- Carries a bevel gear at one end and a spur wheel at the other, through a bearing cartridge in a robot's wrist.
- All positions are along the shaft from the bevel gears' apex.
- Bevel gear: 20 mm involute spline (module 0.5, 38 teeth) from 20 to 35 mm, then a 19.98 mm press land to 41 mm.
- Ball bearings: 20 mm bore, at 41 to 53 mm and 90 to 102 mm.
- Spur wheel: 20.054 mm plain bore from 102 to 110 mm, the same spline to 124 mm. It must come off by hand.
- A cover's inner face lies at 128 mm.
- Torque 60 N m at starts; bevel tooth force 2,800 N at about 21 mm.
- Grease; 3,000 a year.

One bar carries everything in line, so I turn it from 42CrMo4, bought quenched and tempered, and grind only where parts fit.

Between the bearings the shaft is 24 mm thick, which makes a 2 mm shoulder for each inner ring. Both ends fall to 20.014 mm. These seats continue past the bearings: one takes the bevel gear's press land, the other centres the spur wheel with a little play.

Splines at both ends take the torque. Each runs out in a 17.6 mm neck, the weakest section. Torsion there is 16 × 60,000 / (π × 17.6³) = 56 MPa, and the bevel force adds about 70 MPa of bending, so the steel has ample reserve. The bevel end's tips are ground to 19.8 mm, which lets the gear's land pass over them.

A circlip groove at 124 mm holds the spur wheel and lets it be removed. The shaft ends at 127 mm, 1 mm short of the cover.

The model, in CadQuery:

```python
"""Cross shaft."""

import math
import cadquery as cq

# the spline: involute, after DIN 5480, with the gear hob's tooth
SPLINE_MODULE = 0.5
SPLINE_TEETH = 38
SPLINE_TIPS = 19.8
SPLINE_NECK = 17.6
SPLINE_RUN_OUT = 7  # the hob runs out in a neck
SPLINE_PLAY = 0.02
CLIP_GROOVE = 19
CLIP_SLOT = 1.3
BEARING_BORE = 20
BEARING_WIDTH = 12
PLAY = 0.1
SNUG = 0.014
EDGE = 0.5
CHEEK_FLOOR = 100
WHEEL_LENGTH = 22
WHEEL_BORE = 20
MITRE_BACK = 41  # back, land: from the apex; the spline ends at the land
MITRE_LAND = 35
CARTRIDGE_FROM = MITRE_BACK
CARTRIDGE_TO = CHEEK_FLOOR + 2
CROSS_SHAFT = (19, MITRE_LAND, CARTRIDGE_TO + 6, 127)  # its tips, and between them both ends of its plain part
CROSS_GROOVE = CARTRIDGE_TO + WHEEL_LENGTH
CROSS_SHOULDERS = CARTRIDGE_FROM + BEARING_WIDTH, CARTRIDGE_TO - BEARING_WIDTH


def shaft_blank():
    """The turned shaft, with its free edges chamfered."""
    bottom, plain_from, plain_to, top = CROSS_SHAFT
    low, high = CROSS_SHOULDERS
    tips = SPLINE_TIPS / 2
    seat = (BEARING_BORE + SNUG) / 2
    collar = 24 / 2
    end = (BEARING_BORE - PLAY) / 2
    profile = [
        (0, bottom), (tips - EDGE, bottom), (tips, bottom + EDGE), (tips, plain_from),
        (seat, plain_from + seat - tips), (seat, low),
        (collar - EDGE, low), (collar, low + EDGE), (collar, high - EDGE), (collar - EDGE, high),
        (seat, high), (seat, plain_to),
        (end, plain_to), (end, top - EDGE), (end - EDGE, top), (0, top),
    ]
    return (
        cq.Workplane("XZ")
        .polyline(profile)
        .close()
        .revolve(360, (0, 0), (0, 1))
        .rotate((0, 0, 0), (0, 0, 1), 7)
    )


def half_tooth(module, teeth, r, backlash):
    """Half the angle that a 20 degree involute tooth spans at a radius."""
    pitch_r, pressure = module * teeth / 2, math.radians(20)
    roll = math.acos(min(pitch_r * math.cos(pressure) / r, 1))
    return (math.pi * module / 2 - backlash) / (2 * pitch_r) + math.tan(pressure) - pressure - math.tan(roll) + roll


def spline_gaps(start, end):
    """A ring with the toothed outline as its hole."""
    module, teeth = SPLINE_MODULE, SPLINE_TEETH
    pitch_r, step = module * teeth / 2, 2 * math.pi / teeth
    root, tip = pitch_r - 1.25 * module, pitch_r + module
    base = max(root, pitch_r * math.cos(math.radians(20)))
    middle = (base + tip) / 2

    def point(r, tooth, side):
        angle = tooth * step + side * half_tooth(module, teeth, r, SPLINE_PLAY)
        return r * math.cos(angle), r * math.sin(angle)

    gaps = (
        cq.Workplane("XY", origin=(0, 0, start))
        .circle(WHEEL_BORE / 2 + 1)
        .moveTo(*point(root, 0, -1))
    )
    for k in range(teeth):
        if k:
            gaps = gaps.lineTo(*point(root, k, -1))
        gaps = (
            gaps.lineTo(*point(base, k, -1))
            .threePointArc(point(middle, k, -1), point(tip, k, -1))
            .lineTo(*point(tip, k, 1))
            .threePointArc(point(middle, k, 1), point(base, k, 1))
            .lineTo(*point(root, k, 1))
        )
    return gaps.close().extrude(end - start)


CROSS_GROOVES = [
    (SPLINE_NECK, CROSS_SHAFT[1] - SPLINE_RUN_OUT, CROSS_SHAFT[1]),
    (SPLINE_NECK, CROSS_SHAFT[2], CROSS_SHAFT[2] + SPLINE_RUN_OUT),
    (CLIP_GROOVE, CROSS_GROOVE, CROSS_GROOVE + CLIP_SLOT),
]

part = (
    shaft_blank()
    .cut(spline_gaps(CROSS_SHAFT[0] - 1, CROSS_SHAFT[1] - 1))
    .cut(spline_gaps(CROSS_SHAFT[2] + 1, CROSS_SHAFT[3] + 1))
)
for d, start, end in CROSS_GROOVES:
    groove = (
        cq.Workplane("XY", origin=(0, 0, start))
        .circle(d)
        .circle(d / 2)
        .extrude(end - start)
        .rotate((0, 0, 0), (0, 0, 1), 90)
    )
    part = part.cut(groove)

result = part
```
